A toothed belt, HTD 5M, 9 mm wide and 180 mm long, turns a hollow shaft in a robot's wrist drive, and this shaft needs its pulley. The driving pulley has 18 teeth and stands 38.5 mm away, adjustable by 1 mm either way. It guides the belt only on the side away from the shaft's shoulder. Measured from that 22 mm shoulder, the shaft has a 21.04 mm seat 20 mm long, and both the belt and a 3 x 3 x 8 mm key are centred at 7 mm. Torque peaks at 2.2 Nm and speed at 5800 rpm, in a dry housing. Annual quantity: 1000.

Belt length and centre distance settle the teeth: 180 - 2 x 38.5 - 0.4 leaves 102.6 mm, which at 2.5 mm a tooth makes 41 for both pulleys. With 18 on the other, this one has 23.

It is turned from 6061-T6 bar, which is light at 5800 rpm, and the grooves are milled. The toothed part is 12 mm wide for the 9 mm belt. A flange of 39 x 1 mm guides the belt on the shoulder's side only, since the other pulley guides the far side. The grooves can therefore be milled from the open end down to the flange.

The 21 mm bore is a press fit on the seat and holds the pulley in place. A broached keyway, 1.4 mm deep, takes the torque: 210 N on about 6 mm² of key flank is 35 MPa. Under the groove above it, 3.7 mm of metal remain.

CAD program (FreeCAD, mm):

```python
"""A5 pulley. Its open end is at z = 0; the flange's outer face, at z = 13, lies at the shaft's shoulder."""

import math
import FreeCAD as App
import Part
from FreeCAD import Vector

LEAD = 0.3  # lead-in chamfer of the rims and the bore
KEY = 3
KEY_IN_HUB = 1.4

TEETH = 23
TEETH_W = 12
PULLEY_SEAT = 21
TIP = round(5 * TEETH / math.pi - 1.14, 2)  # HTD 5M

GROOVE_W = 3.2
GROOVE_DEPTH = 2.15
BELT_GUIDE_D, BELT_GUIDE_T = 39, 1  # the flange that guides the belt


def turn(points):
    """Revolves corners (radius, height) about the z axis."""
    corners = [Vector(r, 0, z) for r, z in points]
    face = Part.Face(Part.makePolygon(corners + corners[:1]))
    return face.revolve(Vector(0, 0, 0), Vector(0, 0, 1), 360)


def groove():
    """The round-ended groove between two teeth, on the x axis."""
    r = GROOVE_W / 2
    x0 = TIP / 2 - GROOVE_DEPTH + r
    x1 = TIP / 2 + GROOVE_DEPTH - r
    a, b = Vector(x0, -r, 0), Vector(x1, -r, 0)
    c, d = Vector(x1, r, 0), Vector(x0, r, 0)
    wire = Part.Wire([
        Part.LineSegment(a, b).toShape(),
        Part.Arc(b, Vector(x1 + r, 0, 0), c).toShape(),
        Part.LineSegment(c, d).toShape(),
        Part.Arc(d, Vector(x0 - r, 0, 0), a).toShape(),
    ])
    return Part.Face(wire).extrude(Vector(0, 0, TEETH_W))


def pulley():
    height = TEETH_W + BELT_GUIDE_T
    tip, guide, bore = TIP / 2, BELT_GUIDE_D / 2, PULLEY_SEAT / 2
    piece = turn([
        (tip - LEAD, 0),
        (tip, LEAD),
        (tip, TEETH_W),
        (guide, TEETH_W),
        (guide, height - LEAD),
        (guide - LEAD, height),
        (bore + LEAD, height),
        (bore, height - LEAD),
        (bore, LEAD),
        (bore + LEAD, 0),
    ])
    slot = groove()
    slots = [slot.rotated(Vector(0, 0, 0), Vector(0, 0, 1), i * 360 / TEETH) for i in range(TEETH)]
    keyway = Part.makeBox(bore + KEY_IN_HUB, KEY, height, Vector(0, -KEY / 2, 0))
    return piece.cut(slots).cut(keyway).removeSplitter()


result = pulley()
Part.show(result)
```
